Each of the two fold-out side legs on a glass manipulator ends in a roller. It normally hangs clear, and touches down if the machine leans while it creeps along with a pane. Its axle is a fixed 25 mm steel stub that points outward from the machine, 140 mm above the ground, and the roller should clear the ground by at least 80.

The stub is 75 long from the leg's end face. A washer, 40 across and 3 thick, closes its outer end. The leg can bear 3.4 kN at the roller. Expect grit, rain and no greasing. We build 300 a year.

No grease and little running suggest a plastic roller straight on the steel stub, with no bearing to rust. I turn it from cast PA6 rod. Moulding would need a tool for only 300 pieces.

It is 100 mm in diameter, which leaves 90 under it, and 80 long. The bore is 25.4 for the 25 mm stub. Over 74 mm of length the worst load presses it with 3,400 / (25 × 74) = 1.8 MPa, which PA6 bears easily.

Those 74 mm also leave 1 mm of end play on the 75 mm stub. The outer end has a recess, 70 across and 6 deep, that takes the washer. The rims have 2 mm chamfers, and a shallow groove runs round the middle.

The part in build123d (millimetres):

```python
"""Roller."""

import math
from functools import cache
from build123d import *

EDGE = 1  # lead-in chamfer of turned pieces
ROLLER, ROLLER_BORE = [(100, 38), (92, 4), (100, 38)], [(25.4, 74), (70, 6)]
STAGE_PIN_D = 16
STAGE_PIN_NECK = (STAGE_PIN_D - 2, 12)
Z = Vector(0, 0, 1)


def length(steps):
    return sum(step[1] for step in steps)


def belt(*circles):
    """The face inside a belt laid round circles (x, y, r); r is negative where the belt turns right."""
    headings = [math.atan2(b[1] - a[1], b[0] - a[0]) - math.asin((b[2] - a[2]) / math.dist(a[:2], b[:2])) for a, b in zip(circles, circles[1:] + circles[:1])]
    on = lambda c, heading: (c[0] + c[2] * math.sin(heading), c[1] - c[2] * math.cos(heading))
    edges = []
    for k, circle in enumerate(circles):
        before, after = headings[k - 1], headings[k]
        if circle[2]:
            sweep = (after - before) % math.tau if circle[2] > 0 else -((before - after) % math.tau)
            edges.append(Edge.make_three_point_arc(on(circle, before), on(circle, before + sweep / 2), on(circle, after)))
        edges.append(Edge.make_line(on(circle, after), on(circles[(k + 1) % len(circles)], after)))
    face = Face(Wire(edges))
    return face if face.normal_at().Z > 0 else -face


def corner(before, point, after):
    """The mitre at a corner, one unit to the left of both edges, and 1 or -1 for a left or right turn."""
    a, b = (Vector(*point[:2]) - Vector(*before[:2])).normalized(), (Vector(*after[:2]) - Vector(*point[:2])).normalized()
    return Z.cross(a + b) / (1 + a.dot(b)), math.copysign(1, a.cross(b).Z)


def outline(points):
    """A face with corners (x, y), or (x, y, r) where they are rounded."""
    circles = []
    for k, point in enumerate(points):
        mitre, turn = corner(points[k - 1], point, points[(k + 1) % len(points)])
        r = turn * point[2] if len(point) > 2 else 0
        circles.append((point[0] + mitre.X * r, point[1] + mitre.Y * r, r))
    return belt(*circles)


def contour(steps, inside=False, edge=EDGE, root=0):
    """(radius, z) along a stepped shaft or bore of (diameter, length), with lead-in chamfers and tapers; grooves stay sharp. root: the radius at the foot of a high shoulder."""
    way, points, z = (1 if inside else -1), [], 0
    for k, (diameter, long) in enumerate(steps):
        for end, other in ((0, k - 1), (1, k + 1)):
            last = not 0 <= other < len(steps)
            drop = 4 * edge if last else way * (steps[other][0] - diameter) / 2
            groove = 0 < other < len(steps) - 1 and (steps[other][1] <= 4 or steps[other] == STAGE_PIN_NECK)
            size = min(edge, drop / 2, long / 4) if drop > 0.5 and not groove else 0
            pair = [(diameter / 2 + way * size, z + end * long), (diameter / 2, z + end * long + (1 - 2 * end) * size)]
            taper = 0 < drop <= 0.5 and not groove
            points += (pair[::-1] if end else pair) if size else [(diameter / 2, z + end * long + (1 - 2 * end) * taper, *[root] * (0 < 3 * root <= -drop))]
        z += long
    return points


def turned(steps, bore=None, edge=EDGE, root=0):
    """The half section of a turned piece that stands on z = 0."""
    inner = contour(bore, True, edge / 2)[::-1] if bore else [(0, length(steps)), (0, 0)]
    return Plane.XZ * outline(contour(steps, edge=edge, root=root) + inner)


def lathe_piece(steps, bore=None, edge=EDGE, root=0):
    with BuildPart() as piece:
        revolve(turned(steps, bore, edge, root), Axis.Z)
    return piece.part


@cache
def make_roller():
    return lathe_piece(ROLLER, ROLLER_BORE, 2 * EDGE)


result = make_roller()
```
